At the rear end of a gear drive's output shaft, one small part has two jobs: it clamps the bearing's inner ring, and it carries the magnet for the position sensor.

Datum: the ring's outer face.
- Shaft: it ends 0.2 mm inside the ring and has an M6 thread, 12 mm deep.
- Bearing: the inner ring is 12 mm in bore and 15.8 mm outside; the fixed outer ring starts at 16.3 mm.
- Access: through a 20 mm hole in the housing, after the bearing is in.
- Magnet: a 6 x 3 mm disc, magnetised across its diameter. It must turn with the shaft, on its axis.
- Sensor board: its face is 9 mm from the datum, and 2 to 4 mm should remain to the magnet.

The drive turns at up to 15 rpm and must never work loose. 120 a year.

The material comes first: ordinary steel round the magnet would draw its field away from the sensor. Stainless 303 is practically non-magnetic, doesn't rust and turns well.

The part is a screw with a special head. Its M6 shank is 9 mm long and goes into the shaft with thread lock. Under the head it is relieved to 4.5 mm over 2 mm, so the thread doesn't stop the head from seating. The shaft ends short of the ring, so the head presses on the ring alone.

That head is 15.5 mm across: nearly the full face of the inner ring, but clear of the outer one. Above this 1 mm collar is a 13 mm hexagon, which passes the 20 mm hole and takes a spanner.

The magnet is glued into a 6.1 mm seat, 3 mm deep, in the end. The head is 6 mm high, which leaves 3 mm to the board. Thread and seat are turned on the same axis, so the magnet runs true.

The model, in CadQuery:

```python
"""Magnet holder. Screwed in with thread lock, it clamps the bearing's inner ring; its head bears on the ring's outer face, z = 0."""

from math import cos, pi
import cadquery as cq

HOLDER_D, HOLDER_HEAD, HOLDER_HEX, HOLDER_RELIEF, MAGNET = 15.5, 6, 13, (4.5, -2, 0), (6, 3)

relief_d, relief_start, relief_end = HOLDER_RELIEF

head = (
    cq.Workplane("XY", origin=(0, 0, 1))
    .polygon(6, HOLDER_HEX / cos(pi / 6))
    .extrude(HOLDER_HEAD - 1)
)

holder = (
    cq.Workplane("XZ")
    .polyline([
        (0, -9), (2.4, -9), (3, -8.4), (3, relief_start),
        (relief_d / 2, relief_start), (relief_d / 2, relief_end),
        (HOLDER_D / 2, 0), (HOLDER_D / 2, 1), (0, 1),
    ])
    .close()
    .revolve(360, (0, 0, 0), (0, 1, 0))
    .union(head)
    .faces(">Z")
    .workplane(origin=(0, 0, HOLDER_HEAD))
    .hole(MAGNET[0] + 0.1, MAGNET[1])
)

result = holder
```
